In an empty air socket, six latch balls must be held outwards until a plug arrives. This part does that, gives way to the plug, and returns as it leaves. Depths are from the socket's front face.

- Body: guide bore 14.4 mm, opening at 8.8 into a 17 mm chamber. The part is fitted from the rear through a 16.7 mm bore.
- Balls: 3.175 mm, at 6.6. Their centres must stay at a radius of about 8.6.
- Plug: nose 11 mm across, then a 45° shoulder rising to 14.2. Latched, that shoulder starts at 12.5; the plug can go 0.8 further.
- A seal holder blocks the way at 15.9.
- A spring, 14.65 inside and 16.45 outside, pushes forward from behind with 7 to 10 N.
- Balls roll on and off it at each coupling. 100,000 a year.

The balls cross this part at every coupling, so it needs a hard skin over a tough core. It is turned from 16MnCr5 bar, given a thin case and nickel plated.

The outside is 14.1 mm, 0.05 mm a side below the plug's shoulder, so the balls step down onto it as the plug leaves and do not catch its edge. At rest it starts at a depth of 5.7 mm, 0.9 mm ahead of the balls' centres.

A 16.5 mm flange stops against the step at 8.8 mm. It takes the spring and still passes the 16.7 mm bore. The front has a 45° cone to match the plug, from 13.4 mm down to an 11.2 mm bore. A flat land outside the cone avoids a knife edge.

The whole is 3.8 mm long. From rest to the holder it has 6.4 mm of travel: 5.6 to latch, and the 0.8 that the plug may overrun.

CAD program (FreeCAD, mm):

```python
"""Collar. z = 0 is its own front face, at rest 5.7 mm behind the socket's front face; +z points forward, out of the socket."""

import FreeCAD as App
import Part
from FreeCAD import Vector

PLAY = 0.1
PLUG_NOSE_D = 11
PLUG_SHOULDER_D = 14.2
CHAMBER_AT = 8.8
RIDGE_D = 16.7
COLLAR_AT, COLLAR_RIM_D = 5.7, 13.4
COLLAR_L, COLLAR_FLANGE_D = 3.8, RIDGE_D - 2 * PLAY
COLLAR_D, COLLAR_BORE = PLUG_SHOULDER_D - PLAY, PLUG_NOSE_D + 2 * PLAY
COLLAR_OUTSIDE = [
    (COLLAR_D - 2 * PLAY, 0), (COLLAR_D, -PLAY), (COLLAR_D, COLLAR_AT - CHAMBER_AT),
    (COLLAR_FLANGE_D, COLLAR_AT - CHAMBER_AT), (COLLAR_FLANGE_D, -COLLAR_L)]
COLLAR_INSIDE = [(COLLAR_RIM_D, 0), (COLLAR_BORE, (COLLAR_BORE - COLLAR_RIM_D) / 2), (COLLAR_BORE, -COLLAR_L)]

points = [Vector(d / 2, 0, z) for d, z in COLLAR_OUTSIDE + COLLAR_INSIDE[::-1]]
profile = Part.Face(Part.makePolygon(points + points[:1]))
result = profile.revolve(Vector(0, 0, 0), Vector(0, 0, 1), 360)
Part.show(result)
```
